Water creeps up the stem of a hose valve whenever it is open, and this ring has to stop it. Heights are from the neck's rim, a flat from 14.5 to 17 mm across. On the rim lies a steel washer, 15.5 mm across and 1.21 mm thick. The stem is 8 mm, and it turns and slides 4.9 mm. A nut closes over the top: its bore is 17.3 mm up to 2.0 mm high, then a cone narrows to 10.5 mm at 3.7 mm, before tightening. The joint between nut and neck must be sealed too. Pressure is 10.3 bar, the water may reach 60 °C, and the nut presses with about 1.7 kN. Wear has to be taken up by tightening the nut. The valve is built 50,000 times a year.

Low friction on a moving stem and tolerance of hot, hard water point to solid PTFE, turned from rod in one chucking.

The top copies the nut's cone, so tightening drives the ring inward onto the stem as well as down. The bore is 7.95 mm, 0.05 mm under the stem, so it grips before the nut is tight. A 0.3 mm lead-in at its lower end helps it over the stem.

Below, a 15.6 mm recess takes the steel washer. The lip round it is 1.41 mm long, 0.2 mm more than the washer's thickness. The lip therefore meets the rim first and seals the joint to the nut; the nut then crushes it until the washer bears. PTFE creeps, so the nut will need taking up in service.

The model, in OpenSCAD:

```openscad
// Packing. A solid PTFE cone that the nut presses onto the stem; round the support washer it seals on the neck's rim

$fn = 96;

RIM_Z = 52.4;
SUPPORT_D = 15.5;
SUPPORT_T = 1.21;
PACKING_BORE = 7.95;
PACKING_LEAD = 0.3;
PACKING_RECESS = SUPPORT_D + 0.1;
PACKING_LIP = SUPPORT_T + 0.2;  // drawn free: the lip meets the neck's rim first, and the nut crushes it until the support washer bears
CAP_Z = 48.4;  // on a new packing; when it has crushed the lip, a turn of thread is in hand to follow the wear
CAP_BORE = 17.3;
CAP_BORE_L = 6;
CAP_CONE_D = 10.5;
CAP_CONE_TOP = 7.7;
// the packing's cone is the nut's
PACKING_EDGE = CAP_Z + CAP_BORE_L - RIM_Z;
PACKING_H = CAP_Z + CAP_CONE_TOP - RIM_Z;

bore = PACKING_BORE / 2;
recess = PACKING_RECESS / 2;
wall = CAP_BORE / 2;

module packing() {
    rotate_extrude()
        polygon([
            [bore, PACKING_LIP + PACKING_LEAD],
            [bore + PACKING_LEAD, PACKING_LIP],
            [recess, PACKING_LIP],
            [recess, 0],
            [wall, 0],
            [wall, PACKING_EDGE],
            [CAP_CONE_D / 2, PACKING_H],
            [bore, PACKING_H]
        ]);
}

packing();
```
